The core of a sewer crawler, 200 a year. Datum: x from centre, y rearward from the middle axle, z from the floor.

- Side plates seal at x ±38: M3 at y ±29 and ±101 (z 63.5 ±31), ±146 (±36).
- Bearings, 35 outside: y 0, ±130, z 63.5, inner faces x ±32. Only middle axles reach the dry bay.
- Idler pins, 7.94: y ±65, from x ±32.5.
- Camera barrel, 50.8: z 76, y −169 to −36.5, in water; its 20 mm plug leads to the dry bay. The plug's socket is glued in from there: flange 26 at y −23, its flat down at z 65.5. Lock pin 5 at y −161.5 from above, key 4 below.
- Covers at z 106: M3 at (0, ±24; −31), (±9; 175.7).
- Gearbox and motors, 61.9 wide, y −12 to 160: seat z 35, its rear end at y 20 a stop that sets the bevel mesh, M4 at (±15.5; −5). Board post M3 at (0; 162), z 35.7.
- Rear: M4 at x ±27, z 62 and 97; 7 mm leads at x ±26, z 79.
- 35 m of water. Weight helps grip.

Weight is wanted, so the housing is brass. A solid block of 76 × 85 × 347 mm would weigh 19 kg and mostly become chips, so it is sand-cast and then milled all over.

A 13 mm wall parts the flooded camera bay from the dry one. The front bay has a 48 × 96 mm drain in its floor. The dry bay's floor is 4 mm thick over 62 mm, which gives 0.345 × 62²/(2 × 4²) = 41 MPa at 35 m.

The dry bay's side walls are 7 mm, enough for an O-ring groove 2.4 mm wide on the deck with 3.5 mm left outside it. Grease pockets 4.5 mm deep lie behind the gears, but leave full metal round bearings and idler pins. The middle axle bores run 0.5 mm past the bay wall, so they open cleanly. A 20 mm channel through the gearbox seat lets the camera's cable pass underneath. The plug's bore has a 2.5 mm lead-in for a camera that hangs nose down.

CAD program (build123d, mm):

```python
"""Housing."""

import functools
from build123d import *

PITCH = {2: 0.4, 2.5: 0.45, 3: 0.5, 4: 0.7, 5: 0.8, 6: 1, 9.7: 0.907}  # ISO coarse; 9.7 is the 1/8 inch pipe thread
CORE = {2: 1.6, 2.5: 2.05, 3: 2.5, 4: 3.3, 5: 4.2, 6: 5, 9.7: 8.8}  # tap drills
FACE_GROOVE = 2.4
FACE_DEPTH = 1.4
PRESS, BEARING_PRESS = 0.02, 0.01  # interference of pins and bushes, and of outer rings, taken off the hole
LEAD = 0.3  # lead-in chamfers
AXLE_BEARING = (17, 35, 8)  # 16003, in the housing: bore, outside, width
AXLE_Z, AXLE_PITCH = 63.5, 130
AXLES_Y, IDLERS_Y = (-AXLE_PITCH, 0, AXLE_PITCH), (-AXLE_PITCH / 2, AXLE_PITCH / 2)
FRONT, REAR, BELLY, DECK = -167, 180, 21, 106
HALF = 38
CHIN = ((FRONT, 40), (-150, BELLY))  # the lower front corner, as (y, z)
CAMERA_Z, BARREL_D = 76, 50.8
FLOOR, CORNER = 25, 10  # floor and corner radius of both bays
CRADLE_HALF, CRADLE_Y = 29.5, (-155, -36)  # wet front bay
DRAIN = (48, 96)  # opening under the camera barrel
BAY_HALF, BAY_Y = 31, (-23, 169)  # dry rear bay
PAD_Z, PAD_END, CHANNEL = 35, 20, 20  # seat of the gearbox, and the cable channel through it
WELL_Y = (PAD_END, 154)  # under the motors; behind it a step carries the board's standoff
SEAL_LAND = 2.3  # from a wall to the middle of its seal groove
GREASE_DEPTH, GREASE_ISLANDS = 4.5, (20.5, 8)  # pocket behind the gears, and the radii that it leaves round bearings and idler pins
SHOULDERS_D, SHOULDER_RELIEF = (29, 36), 0.2  # they clear the inner rings of an axle's two bearings
BREAKTHROUGH = 0.5  # a middle axle's bore runs so far past the bay's wall, and opens cleanly into its round corner
SOCKET_D, SOCKET_LEAD = 20, 2.5  # bore for the camera's plug, with a funnel for a camera that hangs nose down
SOCKET_FLAT, SOCKET_LEDGE = 10.5, 2  # the flat of the socket's flange lies on a ledge, which sets its contacts upright
KEY, KEY_R, KEYWAY = (4, 8), 28, 4.4  # a pin under the barrel turns the camera upright before its contacts meet
GEAR_ROOM, NIP_R = (32, 37), 10  # radii of the pocket round axle gears and idlers; radius of the seal between them
SIDE_SCREWS = [(way * y, AXLE_Z + up * z) for way in (-1, 1) for y, z in ((29, 31), (101, 31), (146, 36)) for up in (-1, 1)]
TONGUE_SCREWS = [(x, -31) for x in (-24, 0, 24)]
LID_SCREWS = [(x, 175.7) for x in (-9, 9)]
LOCK_PIN = (0, -161.5)
SWIVEL_Z = 79
CHEEK_SCREWS = [(27, 62), (27, 97)]
LEAD_X, LEAD_D = 26, 7  # the leads' way through cheek and rear wall
AXLE_START = BAY_HALF + 1
IDLER_PIN = (7.94, 19.05)
IDLER_PIN_X = 32.5
SHAFT_X = 15.5
PLATE_TOP = DECK - 0.3
FRAME_SCREWS = [(x, -5) for x in (-SHAFT_X, SHAFT_X)]
STANDOFF_AT = (0, 162)
STANDOFF_L = 70
STANDOFF_THREAD = 6
STEP_Z = PLATE_TOP - STANDOFF_L
X, Y, Z = Vector(1, 0, 0), Vector(0, 1, 0), Vector(0, 0, 1)


def at(point, way):
    """The place at a point whose z runs along way."""
    return Plane(origin=point, z_dir=way).location


def facing(way, points):
    return Locations(*[at(point, way) for point in points])


def spun(points):
    return Solid.revolve(Face(Wire.make_polygon([(r, 0, z) for r, z in points])), 360, Axis.Z)


class Drilled(BasePartObject):
    """A stepped hole down from its place: (diameter, depth) for each step, with a 90 degree lead-in or countersink."""

    def __init__(self, *steps, lead=0):
        points, depth = [(0, 0), (steps[0][0] / 2 + lead, 0)], lead
        for d, end in steps:
            points += [(d / 2, -depth), (d / 2, -end)]
            depth = end
        super().__init__(spun(dict.fromkeys([*points, (0, -depth)])), mode=Mode.SUBTRACT)


class Tapped(Drilled):
    """A blind thread, drilled a little over 1.5 pitches deeper."""

    def __init__(self, d, depth):
        super().__init__((d, depth), (CORE[d], depth + round(1.5 * PITCH[d] + 0.15, 1)))


class Slab(BasePartObject):
    """A block between two x, y and z, with round upright corners."""

    def __init__(self, x, y, z, radius=0, mode=Mode.ADD):
        x, y = (sorted((-v, v) if isinstance(v, (int, float)) else v) for v in (x, y))
        base = Face(Wire.make_polygon([(x[0], y[0], min(z)), (x[1], y[0], min(z)), (x[1], y[1], min(z)), (x[0], y[1], min(z))]))
        super().__init__(Solid.extrude(base.fillet_2d(radius, base.vertices()) if radius else base, (0, 0, abs(z[1] - z[0]))), mode=mode)


def seat(bearing, tight=BEARING_PRESS):
    """The diameter and depth of the bore that takes a bearing or bush."""
    return bearing[1] - tight, bearing[2]


def band(area, width):
    """The strip of that width along the rim of a sketch."""
    with BuildSketch() as strip:
        add(area)
        offset(amount=width / 2)
        add(Face(area.face().outer_wire().offset_2d(-width / 2)), mode=Mode.SUBTRACT)
    return strip.sketch


def rounded(half, y, radius):
    with BuildSketch() as area:
        with Locations((0, sum(y) / 2)):
            RectangleRounded(2 * half, abs(y[1] - y[0]), radius)
    return area.sketch


@functools.cache
def gear_row(grow):
    """The outline round one side's five gears, as (y, z)."""
    with BuildSketch() as row:
        for places, radius in zip((AXLES_Y, IDLERS_Y), GEAR_ROOM):
            with Locations(*[(y, AXLE_Z) for y in places]):
                Circle(radius + grow)
        fillet([v for v in row.vertices() if abs(v.Y - AXLE_Z) > 1], NIP_R + SEAL_LAND - grow)
    return row.sketch


def bay_seal():
    return rounded(BAY_HALF + SEAL_LAND, (BAY_Y[0] - SEAL_LAND, BAY_Y[1] + SEAL_LAND), CORNER + SEAL_LAND)


with BuildPart() as housing:
    with BuildSketch(Plane.YZ):
        Polygon((REAR, BELLY), (REAR, DECK), (FRONT, DECK), *CHIN, align=None)
    extrude(amount=HALF, both=True)
    Slab(CRADLE_HALF, CRADLE_Y, (CHIN[0][1], DECK), CORNER, Mode.SUBTRACT)
    Slab(CRADLE_HALF, (CHIN[1][0] + 4, CRADLE_Y[1]), (FLOOR, DECK), CORNER, Mode.SUBTRACT)
    with Locations((0, sum(CRADLE_Y) / 2)):
        Slab(DRAIN[0] / 2, DRAIN[1] / 2, (BELLY, FLOOR), CORNER, Mode.SUBTRACT)
    Slab(BAY_HALF, BAY_Y, (CAMERA_Z - SOCKET_FLAT, DECK), CORNER, Mode.SUBTRACT)
    Slab(BAY_HALF, (BAY_Y[0] + SOCKET_LEDGE, BAY_Y[1]), (STEP_Z, DECK), CORNER, Mode.SUBTRACT)
    Slab(BAY_HALF, (BAY_Y[0] + SOCKET_LEDGE, WELL_Y[1]), (PAD_Z, DECK), CORNER, Mode.SUBTRACT)
    for side in (-1, 1):  # the bay's front corners, on both sides of the ledge
        Slab((side * 4, side * BAY_HALF), (BAY_Y[0], PAD_END), (PAD_Z, DECK), CORNER, Mode.SUBTRACT)
    Slab(BAY_HALF, WELL_Y, (FLOOR, DECK), CORNER, Mode.SUBTRACT)
    with BuildSketch(Plane.XY.offset(FLOOR)):
        with Locations((0, (BAY_Y[0] + SOCKET_LEDGE + WELL_Y[1]) / 2)):
            SlotOverall(WELL_Y[1] - BAY_Y[0] - SOCKET_LEDGE, CHANNEL, rotation=90)
    extrude(amount=PAD_Z - FLOOR, mode=Mode.SUBTRACT)
    extrude(Plane.XY.offset(DECK) * band(bay_seal(), FACE_GROOVE), FACE_DEPTH, -Z, mode=Mode.SUBTRACT)
    with facing(Z, [(*p, DECK) for p in TONGUE_SCREWS + LID_SCREWS]):
        Tapped(3, 7)
    with facing(Z, [(*p, PAD_Z) for p in FRAME_SCREWS]):
        Tapped(4, 7.5)
    with facing(Z, [(*STANDOFF_AT, STEP_Z)]):
        Tapped(3, STANDOFF_THREAD + 1)
    with facing(Z, [(*LOCK_PIN, DECK)]):
        Drilled((5.1, DECK - CAMERA_Z), lead=LEAD)
    for side in (-1, 1):
        face = side * HALF
        with BuildSketch(Plane.YZ.offset(face)):
            add(gear_row(-0.5))
            for places, radius in zip((AXLES_Y, IDLERS_Y), GREASE_ISLANDS):
                with Locations(*[(y, AXLE_Z) for y in places]):
                    Circle(radius, mode=Mode.SUBTRACT)
        extrude(amount=-side * GREASE_DEPTH, mode=Mode.SUBTRACT)
        for y in AXLES_Y:  # only the middle axle passes the wall
            with facing(side * X, [(face, y, AXLE_Z)]):
                Drilled((seat(AXLE_BEARING)[0], HALF - AXLE_START), (SHOULDERS_D[0], HALF - AXLE_START + SHOULDER_RELIEF if y else HALF - BAY_HALF + BREAKTHROUGH), lead=LEAD)
        with facing(side * X, [(face, y, AXLE_Z) for y in IDLERS_Y]):
            Drilled((IDLER_PIN[0] - PRESS, HALF - IDLER_PIN_X), lead=LEAD)
        with facing(side * X, [(face, *p) for p in SIDE_SCREWS]):
            Tapped(3, 5)
    with facing(-Y, [(0, FRONT, CAMERA_Z)]):
        Drilled((BARREL_D, CRADLE_Y[0] + 3 - FRONT), lead=1)
    with facing(-Y, [(0, CRADLE_Y[1], CAMERA_Z)]):
        Drilled((SOCKET_D, BAY_Y[0] - CRADLE_Y[1]), lead=SOCKET_LEAD)
    with BuildSketch(Plane.XZ.offset(-FRONT)):
        with Locations((0, CAMERA_Z - KEY_R + KEY[1] / 2)):
            SlotCenterToCenter(KEY[1], KEYWAY, rotation=90)
    extrude(amount=FRONT - LOCK_PIN[1] - KEYWAY / 2, mode=Mode.SUBTRACT)
    with facing(Y, [(side * x, REAR, z) for side in (-1, 1) for x, z in CHEEK_SCREWS]):
        Tapped(4, 7.5)
    with facing(Y, [(side * LEAD_X, REAR, SWIVEL_Z) for side in (-1, 1)]):
        Drilled((LEAD_D, REAR - BAY_Y[1] + CORNER), lead=LEAD)

result = housing.part
```
